A robot vacuum cleaner drives on two wheels and has to pull itself over door sills. This part is the wheel's contact with the floor.

- Fits a rigid hub 50 mm across and 16 mm wide, with six keys at 60 degrees, each 2 mm wide and 0.8 mm high.
- The axle runs 30 mm above the floor.
- Room: 63 mm diameter. Measured from the hub's mid-plane, the floor slot is open 9 mm inboard and 11 mm outboard.
- Carries up to 9.6 N and passes on up to 0.33 N m.
- Must grip smooth floors, thin rugs and the edge of a 12 mm sill, without marking the floor.
- Must stay on without glue and be replaceable.
- 100,000 a year.

Grip and a push-on fit both call for rubber. TPE can be injection moulded and needs no curing. The outside diameter is 60 mm, set by the axle's height, and the width is 16 mm, like the hub.

The bore is 48.8 mm, so the tyre is stretched by 2.5 % on the hub and holds itself. Friction need not carry the torque: six slots fit over the keys, and each takes 0.33 N m / 0.025 m / 6 = 2.2 N.

For the sill's edge, the tread has two rows of 18 blocks, 1.8 mm deep. The rows are staggered by half a pitch, so one row's block meets the floor over the other's gap and the wheel runs more evenly. Under the tread 3.8 mm of rubber remains. The mould parts between the rows, and each half forms one. The outer edges are bevelled by 0.8 mm.

The part in CadQuery (millimetres):

```python
"""Tyre."""

import cadquery as cq

TYRE_D = 60
TYRE_W = 16
HUB_D = 50
TREAD_BLOCKS = 18
TREAD_DEPTH = 1.8

r, half, pitch = TYRE_D / 2, TYRE_W / 2, 360 / TREAD_BLOCKS
lug = [
    (r - TREAD_DEPTH - 0.5, -3.3),
    (r + 0.1, -2.7),
    (r + 0.1, 2.7),
    (r - TREAD_DEPTH - 0.5, 3.3),
]

tyre = cq.Workplane("XY").circle(r - TREAD_DEPTH).extrude(half, both=True)

for row, end in enumerate((-half, half)):  # two staggered rows of blocks
    tread_block = cq.Workplane("XY").polyline(lug).close().extrude(end)
    for k in range(TREAD_BLOCKS):
        angle = (k + row / 2) * pitch - 90
        tyre = tyre.union(tread_block.rotate((0, 0, 0), (0, 0, 1), angle))

envelope = cq.Workplane("XY").circle(r).extrude(half, both=True).faces("|Z").edges().chamfer(0.8)
tyre = tyre.intersect(envelope)

bore = cq.Workplane("XY").circle(HUB_D * 0.976 / 2).extrude(half, both=True)
hub_keys = (
    cq.Workplane("XY")
    .polarArray(HUB_D / 2, 0, 360, 6)
    .rect(2 * 0.8, 2)
    .extrude(half, both=True)
)
tyre = tyre.cut(bore).cut(hub_keys)

result = tyre
```
